A jack's nut travels along its lead screw toward a cross pin and must be stopped at full height. When the empty jack is cranked back, the same part has to push that pin away from the nut.

Measured along the screw from the pin's axis: the pin's surface is at 9.75 mm, and the nut's end must stop at 99.1 mm. The screw is a plain 12 mm journal up to 19.5 mm, then 10.85 mm thick, and carries a 12 mm thread with a 2 mm pitch from 87.1 mm onward.

The part turns with the screw and must stay put on it. It is in place before the screw is pushed through, thread first. Arm walls pass on both sides, 23 mm apart. The nut can press on it with 12.4 kN. Greased; 200,000 a year.

A plain tube can do both jobs if it fills the space between pin and nut and is fixed to the screw. It is 88.8 mm long, which leaves 0.5 mm of play at the pin.

I saw it from S235 tube, 16 mm outside with a 1.5 mm wall. The 13 mm bore lets the threaded screw slide through at assembly. Then 12 mm of the end toward the nut is swaged down to 14.6 mm over the last six turns of the thread. Two 1.5 mm walls within 14.6 mm would leave a bore of 11.6 mm, less than the thread's 12 mm crests, so the metal is forced into the grooves and grips. Soft steel suits this.

The swaged end is the weakest ring: 12.4 kN on 54 mm² is about 230 MPa, just under yield. If the grip slips, the rest of the tube meets the pin and sees about 180 MPa.

The model, in FreeCAD:

```python
"""Stop sleeve. As set: the end at z = 0 is swaged into the last six turns of the thread; that bore is plain, at the major diameter."""

import FreeCAD as App
import Part
from FreeCAD import Vector
from math import cos, radians

ARM = 150  # pivot to elbow
CLOSED = 6.5  # the arms' angle when closed
PIVOT_X = 15.5  # half the rivet spacing, and the pitch radius of the teeth
SIDE_PLAY = 0.3  # between painted walls
ELBOW_X = PIVOT_X + ARM * cos(radians(CLOSED))
EAR_R = 14.5
PIN_D = 19.5
THREAD_D, LEAD, TURNS = 12, 2, 98  # right hand; at a lead angle of 3.3 degrees it locks down to a friction of 0.056
TRAVEL = LEAD * TURNS
SLEEVE_D, SLEEVE_T, SWAGE_L, END_PLAY = 16, 1.5, 12, 0.5
SWAGE_D = 14.6  # the swaging dies close to this, and press the wall into the thread's grooves
NUT_OUT = 14
NUT_IN = 34
SEAT_X = EAR_R + SIDE_PLAY  # from the pin to the bearing, which clears the ears
RACE_T, NEEDLE_D, BACKING_T = 1, 2, 2.75  # AS 1226, AXK 1226 and LS 1226; their bores are E12 or wider, and slip over the thread
BEARING_H = RACE_T + NEEDLE_D + BACKING_T
SCREW_X = ELBOW_X + SEAT_X + BEARING_H
THREAD_START = -(SCREW_X + ELBOW_X + NUT_OUT)
SLEEVE_START = THREAD_START + NUT_OUT + NUT_IN + TRAVEL
SLEEVE_L = -SLEEVE_START - (BEARING_H + SEAT_X + PIN_D / 2 + END_PLAY)

bore, cone = SLEEVE_D / 2 - SLEEVE_T, SWAGE_L + SLEEVE_T
profile = Part.makePolygon([
    Vector(THREAD_D / 2, 0, 0),
    Vector(SWAGE_D / 2, 0, 0),
    Vector(SWAGE_D / 2, 0, SWAGE_L),
    Vector(SLEEVE_D / 2, 0, cone),
    Vector(SLEEVE_D / 2, 0, SLEEVE_L),
    Vector(bore, 0, SLEEVE_L),
    Vector(bore, 0, cone),
    Vector(THREAD_D / 2, 0, SWAGE_L),
    Vector(THREAD_D / 2, 0, 0),
])
result = Part.Face(profile).revolve(Vector(0, 0, 0), Vector(0, 0, 1), 360)
Part.show(result)
```
